A toy robot's chest carries a framed clear pane as ornament, and this part is the frame; we need 100,000 a year. The chest is a sphere of 130 mm radius whose foremost point is the datum, and its 1.8 mm wall has two 2.5 mm holes, 8.5 mm to each side and 18.4 mm above that point. The pane shows 22.5 × 8.3 mm, centred 25.3 mm above the datum, and has a flange of 23.7 × 9.5 × 1.1 mm behind; its front should stand about 2.7 mm ahead of the datum. A microphone's pinhole, 1.8 mm wide and 12.6 mm above the datum, must stay open, and the frame must sit tight on the curve so that a child's nails can't lift it.

The frame has to follow a sphere at the back and show a flat pane at the front. I make it a faceted hollow block in ABS, with its back edge cut to the chest's own curve so that no gap is left for a fingernail. The mould's parting follows the same curve.

The front wall is 1.3 mm thick and has a window of 22.6 × 8.4 mm. That leaves 0.05 mm round the pane and a lip of about 0.55 mm over its flange, so the pane goes in from behind and can't be pulled out forwards.

The sides are about 1.6 mm thick and lean inward toward the front, which also frees them from the tool. Two pegs, 2.35 mm across at the tip, pass through the chest's holes and place the frame; cement holds it. Its lower edge ends 14.2 mm above the datum, clear of the pinhole.

The model, in CadQuery:

```python
"""Chest bezel. The chest's foremost point, the datum, is at (0, -30.5, 108); -y points forward and z up."""

import math
import cadquery as cq

BOSS_DRAFT = 0.6
BELLY_Y, BELLY_Z, BELLY_R = -30.5, 108, 130
BEZEL = [(-24, [(14.8, 121.9, 2), (15.4, 141.8, 2)]), (-30.4, [(14, 122.2, 2), (14.2, 140.4, 2)]), (-33, [(12.6, 127.6, 2), (12.7, 139, 2)])]
BEZEL_ROOM = [(-23, [(13.3, 123.5, 1), (13.9, 140.3, 1)]), (-29.2, [(12.6, 123.9, 1), (12.8, 139.1, 1)]), (-31.7, [(12, 128.2, 1), (12.1, 138.4, 1)])]
BEZEL_WINDOW = [(11.3, 129.1, 0.6), (11.3, 137.5, 0.6)]
PEG_D = 2.4
BEZEL_PEG = (8.5, 126.4)


def both(half):
    """A symmetric outline from its right half, listed upward."""
    return [*half, *((-p[0], *p[1:]) for p in reversed(half))]


def pair(spot):
    return [spot, (-spot[0], spot[1])]


def rise(length, angle):
    return abs(length) * math.tan(math.radians(angle))


def corners(outline):
    """Each corner with its radius and the directions that arrive and leave."""
    spots = [cq.Vector(p[0], p[1]) for p in outline]
    for k, p in enumerate(outline):
        yield spots[k], p[2], (spots[k] - spots[k - 1]).normalized(), (spots[(k + 1) % len(spots)] - spots[k]).normalized()


def profile(y, outline):
    """The outline as a face of lines and arcs, square to the y axis."""
    bends = []
    for spot, radius, arrives, leaves in corners(outline):
        half = math.acos(min(arrives.dot(leaves), 1)) / 2
        run = radius * math.tan(half)
        bends.append((spot - arrives * run, spot + leaves * run, arrives))
    edges = []
    for (start, end, arrives), following in zip(bends, bends[1:] + bends[:1]):
        edges.append(cq.Edge.makeTangentArc(start, arrives, end))
        edges.append(cq.Edge.makeLine(end, following[0]))
    face = cq.Face.makeFromWires(cq.Wire.assembleEdges(edges))
    return face.moved(cq.Location(cq.Plane.named("XZ", (0, y, 0))))


def skin(sections):
    """A faceted body through (place, half outline) sections."""
    wires = [profile(y, both(half)).outerWire() for y, half in sections]
    return cq.Workplane(obj=cq.Solid.makeLoft(wires, True))


# The ball that crowns the torso's front
belly = cq.Workplane("XY", origin=(0, BELLY_Y + BELLY_R, BELLY_Z)).sphere(BELLY_R + 0.02)

room = skin(BEZEL_ROOM)
window = cq.Workplane(obj=cq.Solid.extrudeLinear(profile(-31, both(BEZEL_WINDOW)), cq.Vector(0, -3, 0)))

# Drafted pegs, ended where they run into a wall
peg_length = 33 - 26.4
peg_r = (PEG_D - 0.05) / 2
peg = cq.Solid.makeCone(peg_r, peg_r + rise(peg_length, BOSS_DRAFT), peg_length)
pegs = (
    cq.Workplane("XZ", origin=(0, -26.4, 0))
    .pushPoints(pair(BEZEL_PEG))
    .eachpoint(lambda loc: peg.moved(loc), useLocalCoordinates=True)
)

result = (
    skin(BEZEL)
    .cut(room)
    .cut(belly)
    .cut(window)
    .union(room.intersect(pegs))
)
```
